A hired robot of about 830 kg is lifted by forklift, one fork on each side. Each fork needs a closed guide that it can't slip out of sideways.

- Forks are 125 mm wide and 50 mm thick, and enter from front or rear.
- The guide is joined by one side to an upright steel plate, 312 mm long, 115 mm high and 10 mm thick, which is then bolted to the robot.
- The robot may be at most 1,200 mm wide over both guides. The plates' outer faces are 764 mm apart.
- Load: half the robot's weight at 1.5 g, 6.1 kN upward, from a fork that lies anywhere across the opening.
- Drivers hit the ends when they aim badly.
- 400 a year.

Box section already has the shape of a fork guide, so the part is one straight saw cut from 160 × 70 × 5 mm S235 tube, 300 mm long. Folding or welding up a channel would add work for the same result. At two a robot, overall width is 764 + 2 × 160 = 1,084 mm.

The opening is 150 by 60 mm, which gives a fork 25 mm of room across and 10 mm in height. The 300 mm length leaves 6 mm of plate at each end for the weld.

The fork pushes up on the roof, and only one side wall is held. Roof and floor together carry the load to the plate: 6,100 × 87.5 / 2 / (300 × 5² / 6) = 214 MPa with the fork as far out as it fits, against a yield of 235 MPa. That margin is small, so a lifting test must confirm it. Powder coating follows welding.

CAD program (build123d, mm):

```python
"""Fork pocket."""

from math import acos, cos, radians, sin, tan
from build123d import *

POCKET = (160, 70, 5, 300)


def polar(r, angle, centre=(0, 0)):
    return centre[0] + r * cos(radians(angle)), centre[1] + r * sin(radians(angle))


CUT = Mode.SUBTRACT


def corners(points):
    """For each corner (x, y) or (x, y, radius) of a closed outline: where its rounding starts, its middle and its end."""
    out = []
    for before, here, after in zip(points[-1:] + points[:-1], points, points[1:] + points[:1]):
        p = Vector(here[:2])
        if len(here) < 3 or not here[2]:
            out.append((p, None, p))
            continue
        a, b = (Vector(before[:2]) - p).normalized(), (Vector(after[:2]) - p).normalized()
        half = acos(a.dot(b)) / 2
        leg = here[2] / tan(half)
        out.append((p + a * leg, p + (a + b).normalized() * (here[2] / sin(half) - here[2]), p + b * leg))
    return out


def outline(points):
    rounds, edges = corners(points), []
    for (start, middle, end), following in zip(rounds, rounds[1:] + rounds[:1]):
        if middle is not None:
            edges.append(Edge.make_three_point_arc(start, middle, end))
        if (following[0] - end).length > 1e-6:
            edges.append(Edge.make_line(end, following[0]))
    return Wire(edges)


def oblong(x0, x1, y0, y1, r=0):
    return [(x0, y0, r), (x1, y0, r), (x1, y1, r), (x0, y1, r)]


def centred(centre, length, width, r=0, angle=0):
    return [(*polar(y, angle + 90, polar(x, angle, centre)), r) for x, y, r in oblong(-length / 2, length / 2, -width / 2, width / 2, r)]


def pad(points, z0, z1, plane=Plane.XY, edge=(0, 0), mode=Mode.ADD):
    """Extrudes an outline from z0 to z1 and rounds the edges of those two ends."""
    with BuildPart(mode=Mode.PRIVATE) as solid:
        extrude(Face(outline(points)).moved(Location((0, 0, z0))), abs(z1 - z0), dir=(0, 0, 1 if z1 > z0 else -1))
        for z, r in zip((z0, z1), edge):
            if r:
                fillet([e for e in solid.edges() if abs((e @ 0).Z - z) + abs((e @ 1).Z - z) < 1e-4], r)
    add(solid.part.moved(plane.location), mode=mode)


width, height, wall, length = POCKET
with BuildPart() as tube:
    pad(centred((0, 0), width, height, 2 * wall), -length / 2, length / 2, Plane.YZ)
    pad(centred((0, 0), width - 2 * wall, height - 2 * wall, wall), -length / 2, length / 2, Plane.YZ, mode=CUT)

result = tube.part
```
